In a wedge gate valve, this part hangs on the stem and carries two sealing discs. Datum: its centre on the stem's axis, which both disc axes cross within 0.3 mm. The discs lean 5° each, closer together below.

- Stem head: 28 mm round, 24 across flats, 10 high, underside 25.4 above the datum. The neck is 16 mm, and a collar starts 13 mm above the head. It pushes or pulls 24 kN and mustn't turn.
- Discs: backs 13.1 mm from the datum, hubs 33.4 mm. Ears, 41 × 25 × 4.5 mm, start 6 mm behind the backs. Each ear's end has a 6 mm notch for a pin, centred 20 mm from the disc's axis. Discs must rock slightly but not rotate.
- A 20 mm thrust piece joins the discs through the middle.
- Body guides: 10 mm wide, 112 apart. Flow pushes the gate against them with up to 9.5 kN.
- Room: 77 mm along the pipe, 138 across (100 above height 29), top at 48.9.
- Water, oil, steam, 150 °C.
- 2,000 a year.

The carrier links stem, discs and guides, and each joint needs some play so that the discs can find their seats. Its wedge with two side arms is sand cast in steel, then milled and bored.

A T-slot takes the stem's head from the side, and its walls hold the head's flats. Above the head 12 mm of steel remains. A 24 kN pull shears it at about 24,000 / (2 × 12 × 31) = 32 MPa.

Each cheek has a 34 mm bore in a 5 mm lip, crossed by a 43 × 26 mm slot. A disc's ears enter through the slot and lock behind the lip after a quarter turn. Pins in two 4 mm holes from below stop the discs turning back. In closing, each hub takes 12 kN on the arc left above the slot: 12,000 / (22 × 5) = 109 MPa.

The arms' grooves are 12 mm wide, 1 mm clear of the guides on each side. Over 38 mm of height they bear 9,500 / (2 × 8 × 38) = 16 MPa.

The model, in CadQuery:

```python
"""Disc carrier."""

import cadquery as cq

SEAT_ANGLE = 5
EAR_D = 41
EAR_W = 25
GUIDE_W = 10
GUIDE_Y = 56
CHEEK = 12.6
LIP_T = 5
CARRIER_BORE = 34
EAR_ROOM = 10
CARRIER_FOOT = -34
CARRIER_TOP = 48
TEE_FLOOR = 25.4
DISC_PIN_X = 3.5
HEAD_H = 10
HEAD_FLATS = 24
STEM_NECK = 16
UP = (True, True, False)
PORTS = [cq.Plane((0, 0, 0), (0, s, 0), (s, 0, 0)) for s in (1, -1)]
SEAT = cq.Location((0, 0, 0), (1, 0, 0), SEAT_ANGLE) * cq.Location((0, 0, CHEEK))
CHEEKS = [cq.Plane(port.location * SEAT) for port in PORTS]


def mirrored(half):
    return [*half, *[(u, -v) for u, v in reversed(half)]]


def carrier_casting():
    half = [(CARRIER_TOP, 23), (26, 28), (26, GUIDE_Y + 8), (-12, GUIDE_Y + 8), (-12, 38), (CARRIER_FOOT, 16)]
    outline = cq.Sketch().polygon([*mirrored(half), half[0]]).vertices().fillet(4)
    beyond_cheek = cq.Workplane(CHEEKS[1]).rect(300, 300).extrude(100)
    return (
        cq.Workplane("ZY")
        .placeSketch(outline)
        .extrude(2 * CHEEK, taper=2)
        .cut(beyond_cheek)
        .mirror("YZ", union=True)
    )


EAR_WAY, GROOVE_ROOT = (EAR_D + 2, EAR_W + 1, 5), GUIDE_Y - 2

carrier = carrier_casting()

ear_way = cq.Sketch().rect(EAR_WAY[0], EAR_WAY[1]).vertices().fillet(EAR_WAY[2])
for cheek in CHEEKS:
    carrier = (
        carrier
        .cut(cq.Workplane(cheek).circle(CARRIER_BORE / 2).extrude(-LIP_T))
        .cut(cq.Workplane(cheek).workplane(offset=-LIP_T).circle((EAR_D + 1) / 2).extrude(-EAR_ROOM))
        .cut(cq.Workplane(cheek).placeSketch(ear_way).extrude(-LIP_T))
    )

tee = cq.Workplane("XY", origin=(0, 0, TEE_FLOOR))
carrier = (
    carrier
    .cut(tee.box(4 * CHEEK, HEAD_FLATS + 0.5, HEAD_H + 0.5, centered=UP))
    .cut(tee.box(4 * CHEEK, STEM_NECK + 1, CARRIER_TOP, centered=UP))
)

grooves = cq.Workplane("XY").rarray(1, 2 * GROOVE_ROOT + 20, 1, 2).box(GUIDE_W + 2, 20, 100)
carrier = carrier.cut(grooves)

# the pins only keep the discs from turning
pin_holes = cq.Workplane("XY").pushPoints([(DISC_PIN_X, 0), (-DISC_PIN_X, 0)]).circle(4 / 2).extrude(CARRIER_FOOT)
carrier = carrier.cut(pin_holes)

result = carrier
```
